Job: cover four mode lamps on a pool cleaner's button panel, and hold the button's ring in place. The datum is the flat front face of a black polycarbonate housing, with its centre on the button's axis.

- The lamps shine through 4 mm holes at x ±25, y 6 and x ±22, y -5.
- The ring stands out through this part with a 21.6 mm diameter. Its flange, 23.2 mm across, lies flush in the housing's face, in a seat 23.4 mm across, and must be kept in.
- Under that flange a silicone seal is squeezed, and pushes outward all the time.
- A separate light bar begins at y -15.2. The housing's flat face ends at y 20, where the wall of the panel's recess rises.
- No water may get in round the edge or round the button at 3 m depth.
- Sun, chlorinated water, fingers.
- 200,000 a year.

Light has to pass, and the edges must be tight without visible screws. A see-through polycarbonate plate can be laser-welded to the black housing: the beam goes through the lens and melts the joint beneath. The weld runs round the outer edge and round the button's seat, so it also resists the seal's steady push. A tight seam wants some 1.5 mm, and the seat reaches to y ±11.7. A front edge at y -12.5 would leave the weld only 0.8 mm, half of it under the chamfer, and a rear edge at y 13.5 would leave 1.4 mm clear of the chamfer. So the edges lie at y ±14.2, which gives the weld 2.5 mm on both sides of the button, 2.1 mm of it clear of the chamfer, and leaves 1 mm to the light bar and 5.8 mm to the recess's wall.

The plate is 1.2 mm thick and 28.4 mm long, widening from 55 to 75 mm before its corners are rounded (71.7 mm at the widest after), which covers all four lamps and stays clear of the light bar. Its hole is 21.8 mm, 0.1 mm clear of the ring all round, and laps the 23.2 mm flange by 0.7 mm.

Four pegs of 3.85 mm, 0.6 mm high, drop into the lamp holes and place the lens before welding. A 0.4 mm chamfer takes the sharpness off its outer edge. Injection moulding forms pegs and hole in one shot.

The part in CadQuery (millimetres):

```python
"""Panel lens."""

import cadquery as cq

SIDES = (-1, 1)  # left, right
LENS_PLAN, LENS_R, LENS_T = [(27.5, -14.2), (37.5, 14.2)], 4, 1.2  # leaves 2.5 for the weld before and behind the button's seat
BEZEL_D = 21.6
MODE_LAMPS, LAMP_D = [(s * x, y) for s in SIDES for x, y in ((25, 6), (22, -5))], 4


def both(half):
    """The right half of a plan, front to rear, with its mirror image."""
    return [*half, *((-x, y) for x, y in half[::-1])]


lens = (
    cq.Workplane("XY")
    .polyline(both(LENS_PLAN))
    .close()
    .extrude(LENS_T)
    .edges("|Z")
    .fillet(LENS_R)
    .faces(">Z")
    .edges()
    .chamfer(0.4)
    .faces(">Z")
    .workplane(origin=(0, 0, LENS_T))
    .hole(BEZEL_D + 0.2)
)

# these pegs locate it in the lamps' holes
pegs = cq.Workplane("XY").pushPoints(MODE_LAMPS).circle((LAMP_D - 0.15) / 2).extrude(-0.6)

result = lens.union(pegs)
```
